At the root of a drone's removable left foam wing, this part passes the wing's load to two pod tubes: 12.7 mm across at x 68, z 54.5, reaching y 106, and 9.525 mm at x -95, z 36.5, reaching y 148 (x forward, y outward from the pod's centreline, z up). An M3 screw from above locks each tube at y 93; an 11.7 mm main spar starts at y 99 on the rear tube's axis, an 8 mm front spar starts at x 31, y 88, z 35 and sweeps back 12.5 degrees, the lower skin, 0.5 mm plywood bonded to this part, the main spar and the motor's nacelle, has its inner face at z 30.5, the pod's flank reaches y 69, and a connector plug at x 34, z 51, with screws 33.3 mm apart fore and aft and its flange's outer face at y 72.75, sends its leads outward. Loads are 18.6 N of thrust at y 330 and 8.8 N m of upward bending; 300 a year.

Two spars, two tubes and a plug meet here at different heights and angles, so I print one piece in PA12 powder. Printed bores aren't true enough for a sliding fit; both sockets are reamed in one jig, to 12.8 and 9.6 mm. A printed bore can be about 0.3 mm out either way, so one printed at its finished size could leave the reamer nothing to cut. The program draws them 0.5 mm smaller, at 12.3 and 9.1 mm, which leaves at least 0.2 mm.

Thrust gives 18.6 x 0.237 = 4.4 N m at the locks, a pull and push of 27 N on tubes 163 mm apart. A 3 mm web at y 93 joins them. Ahead of x 12 it rises to z 61 and has flanges 12 mm wide and 2 mm thick, which take 27 x 0.037 = 1.0 N m from the front spar to the front lock. The spar's groove cuts the lower flange to 4 mm, but the upper one alone bears that at 21 MPa, against about 48 for PA12. Behind x 12 the bare web couldn't take the rest: 27 x 0.107 = 2.9 N m would bend it at 99 MPa. The bonded skin carries it in shear to the main spar and the rear tube.

The front socket is 38 mm long and starts at y 69.1, close to the pod. Each spar lies in a saddle open below, whose cheeks run down to the skin and are bonded there. Posts under the lock screws stop them crushing the foam. Two more posts carry the plug, and a 23 x 12 mm window passes its leads.

The part in build123d (millimetres):

```python
"""Left root rib."""

import math
from functools import cache
from build123d import *

DRAFT = 1.5
GLUE = 0.1
UNDERSIDE = 30
SKIN = 0.5
SKIN_TOP = UNDERSIDE + SKIN
LOCK_Y = 93
FRONT_JOINER = dict(x=68, z=54.5, d=12.7, wall=0.7, reach=106, bore=12.8, dowel=11.112, socket=(69.1, 107, 17), seat=66, foot=(5, 84, 38, 64))
REAR_JOINER = dict(x=-95, z=36.5, d=9.525, wall=1.5, reach=148, bore=9.6, dowel=6.35, socket=(83, 109, 14.4), seat=50, foot=(-108, -82, 25, 50))
JOINERS = (FRONT_JOINER, REAR_JOINER)
REAM_STOCK = 0.5  # on the diameter: the sockets are printed this much smaller than their reamed bores
MAIN_SPAR, MAIN_TUBE = (99, 470), (11.7, 9.7)  # from and to along y
FRONT_SPAR = (8, 6)
SPAR_ROOT = (31, 88, 35)
SPAR_SWEEP = 12.5
SPAR_SADDLE = (11, 20)
PLUG_X, PLUG_Z, SOCKET_FACE = 34, 51, 65.5  # root connector
DSUB_FLANGE = (39.1, 12.5, 0.9)
DSUB_SCREWS = 33.3
DSUB_MATED = 6.35
PLUG_FACE = SOCKET_FACE + DSUB_MATED
RIB_WEB, RIB_TOP = 3, 50
RIB_BEAM, RIB_FLANGE, RIB_WINDOW = (12, 61), (12, 2), (23, 12)  # the rib's deep front end: where it begins, and its top; its flanges; the way of the leads
CLEAR = {2: 2.4, 2.2: 2.6, 2.5: 2.9, 3: 3.4}
PILOT = 1.8  # for the 2.2 tapping screws
SIDES = (1, -1)  # left, right
ALONG_Y = Rot(-90, 0, 0)
ON_BASE = (Align.CENTER, Align.CENTER, Align.MIN)


def tan(degrees):
    return math.tan(math.radians(degrees))


def spar_line(side=1, ahead=0, z=SPAR_ROOT[2]):
    """z outward along the front spar, or along a line ahead of it."""
    return Pos(SPAR_ROOT[0] + ahead, side * SPAR_ROOT[1], z) * Rot(0, 0, side * SPAR_SWEEP) * Rot(-side * 90, 0, 0)


def outward(side):
    """z toward the wing tip."""
    return Rot(-side * 90, 0, 0)


def on_root(side, y, end=0):
    """At the middle of a root connector, or at its front (1) or rear (-1) screw."""
    return Pos(PLUG_X + end * DSUB_SCREWS / 2, side * y, PLUG_Z) * outward(side)


def groove(d, length, place):
    """A round-topped groove, open below, from place along its z. Its walls and its ends have draft."""
    start, way = place.position, Plane(place).z_dir
    plane, r, deep = Plane(start, x_dir=Vector(0, 0, 1).cross(way), z_dir=way), d / 2, 30
    with BuildPart() as solid:
        with BuildSketch(plane.offset(-1)):
            with BuildLine():
                top = CenterArc((0, 0), r, DRAFT, 180 - 2 * DRAFT)
                Polyline(top @ 1, (-r - deep * tan(DRAFT), -deep), (r + deep * tan(DRAFT), -deep), top @ 0)
            make_face()
        extrude(amount=length + 2)
        for at, out in ((start, -way), (start + way * length, way)):
            split(bisect_by=Plane(at + Vector(0, 0, r), z_dir=out + Vector(0, 0, tan(DRAFT))), keep=Keep.BOTTOM)
    return solid.solid()


def along_span(x, y, z):
    return Pos(x, y, z) * ALONG_Y


@cache
def make_left_root_rib():
    """Ties both spars to the reamed sockets of the joiners, and carries the root plug. The front socket's mouth stops on the pod."""
    (rear, top), (width, thick), front = RIB_BEAM, RIB_FLANGE, FRONT_JOINER["x"]
    with BuildPart() as rib:
        with BuildSketch(Plane.XZ.offset(-LOCK_Y)):
            Polygon((REAR_JOINER["x"], SKIN_TOP), (front, SKIN_TOP), (front, top), (rear, top), (rear, RIB_TOP), (REAR_JOINER["x"], RIB_TOP), align=None)
            with Locations((-52, (SKIN_TOP + RIB_TOP) / 2)), GridLocations(22, 0, 3, 1):
                SlotOverall(15, 7, mode=Mode.SUBTRACT)
            with Locations((PLUG_X, PLUG_Z - 1)):
                RectangleRounded(*RIB_WINDOW, 4, mode=Mode.SUBTRACT)
        extrude(amount=RIB_WEB / 2, both=True)
        with Locations(*((rear, LOCK_Y + RIB_WEB / 2, z) for z in (SKIN_TOP, top - thick))):  # flanges: they take the front lock's share of the thrust's moment from the spar
            Box(front - rear, width, thick, align=(Align.MIN, Align.MAX, Align.MIN))
        with Locations(spar_line()):
            Cylinder(SPAR_SADDLE[0] / 2, SPAR_SADDLE[1], align=ON_BASE)
        _, end, outside = REAR_JOINER["socket"]
        for place, across, length in ((spar_line(), *SPAR_SADDLE), (along_span(REAR_JOINER["x"], LOCK_Y, REAR_JOINER["z"]), outside, end - LOCK_Y)):
            with Locations(place):  # the cheeks of each spar's saddle run straight down to the skin
                Box(across, place.position.Z - SKIN_TOP, length, align=(Align.CENTER, Align.MIN, Align.MIN))
        with Locations(*(on_root(1, PLUG_FACE + DSUB_FLANGE[2], end) for end in SIDES)):
            Cylinder(2.7, LOCK_Y - PLUG_FACE - DSUB_FLANGE[2], align=ON_BASE)
            Cylinder(PILOT / 2, 10, align=ON_BASE, mode=Mode.SUBTRACT)
        for joiner in JOINERS:
            (start, end, outside), x, z, bore = joiner["socket"], joiner["x"], joiner["z"], joiner["bore"] / 2
            with Locations((x, LOCK_Y, z)):
                Cylinder(4.5, joiner["seat"] - z, align=ON_BASE)
            with Locations(along_span(x, start, z)):
                Cylinder(outside / 2, end - start, align=ON_BASE)
                Cylinder(bore - REAM_STOCK / 2, end - start, align=ON_BASE, mode=Mode.SUBTRACT)
                Cone(bore + 0.6, bore, 1, align=ON_BASE, mode=Mode.SUBTRACT)  # lead-in of the reamed bore
            with Locations((x, LOCK_Y, joiner["seat"])):
                Hole(CLEAR[3] / 2, joiner["seat"] - z)
        split(bisect_by=Plane.XY.offset(SKIN_TOP))
        add([groove(FRONT_SPAR[0] + 2 * GLUE, 30, spar_line() * Pos(0, 0, -0.3)), groove(MAIN_TUBE[0] + 2 * GLUE, 20, along_span(REAR_JOINER["x"], MAIN_SPAR[0], REAR_JOINER["z"]))], mode=Mode.SUBTRACT)
    return rib.part


result = make_left_root_rib()
```
